At the rear end of each of an aircraft's two booms a motor drives a pusher propeller. This part joins the motor to the boom, a square aluminium tube of 20 mm with 1 mm walls. The motor's foot is 27 mm across, with four M3 threads on a 19 mm circle, 5 mm deep. The tube has two 3.4 mm holes in one side wall, 6 and 16 mm from its end. Thrust toward the tube is about 14 N at 30 m/s and at most 28 N at rest; torque is up to 0.58 N m. The motor must come off the boom for service, and 24 parts are made a year.

Thrust pushes the motor toward the boom, so a flange that seats on the tube's end takes all 28 N and leaves the screws only to hold the part in. Torque needs a shape that can't turn: a square plug in the square bore.

The part is turned from 6061-T6, with a flange of 27 × 6.5 mm and a 21 mm spigot 22 mm long. Four flats are then milled to 17.8 mm, which leaves 0.2 mm in the 18 mm bore. Two M3 screws through the tube's side draw one flat hard against the wall, so that play is gone in use. Their holes are drilled and tapped right across.

The motor's screws must go in from the plug's side. Their 6 mm counterbores run the length of the spigot and cut away its corners, and a flat about 9 mm wide remains on each side. The heads sit 3 mm from the motor's face. A 2.2 mm chamfer leads the plug in.

The part in CadQuery (millimetres):

```python
"""Pusher mount. Its plug has four flats for the tube's square bore; two screws draw one of them flat on the wall.

The motor's face is at z = 0, and the tube's end seats at z = 6.5, with the plug toward +z.
"""

import cadquery as cq

LEAD_IN = 0.8
TUBE = 20
TUBE_WALL = 1
FOOT_D = 27
FOOT_PCD = 19
MOUNT_T, MOUNT_SINK = 6.5, 3.5
SPIGOT, SPIGOT_D, SPIGOT_NOSE, SPIGOT_SCREWS = 22, 21, 2.2, (6, 16)     # a pusher's square plug: length, turned diameter, lead-in

SPIGOT_FLATS = TUBE - 2 * TUBE_WALL - 0.2


def motor_mount(d, top, nose=LEAD_IN):
    """A flange for the motor's foot, with a stem on it; the screws' heads are sunk."""
    return (
        cq.Workplane("XZ")
        .polyline([(0, 0), (FOOT_D / 2, 0), (FOOT_D / 2, MOUNT_T), (d / 2, MOUNT_T), (d / 2, top - nose), (d / 2 - nose, top), (0, top)])
        .close()
        .revolve(360, (0, 0), (0, 1))
        .copyWorkplane(cq.Workplane("XY", origin=(0, 0, top)))
        .polarArray(FOOT_PCD / 2, 45, 360, 4)
        .cboreHole(3.4, 6, top - MOUNT_T + MOUNT_SINK)
    )


around_flats = (
    cq.Workplane("XY", origin=(0, 0, MOUNT_T))
    .circle(FOOT_D / 2)
    .rect(SPIGOT_FLATS, SPIGOT_FLATS)
    .extrude(SPIGOT)
)
screws = (
    cq.Workplane("XZ")
    .pushPoints([(0, MOUNT_T + z) for z in SPIGOT_SCREWS])
    .circle(3 / 2)
    .extrude(TUBE, both=True)
)
mount = motor_mount(SPIGOT_D, MOUNT_T + SPIGOT, SPIGOT_NOSE).cut(around_flats).cut(screws)

result = mount
```
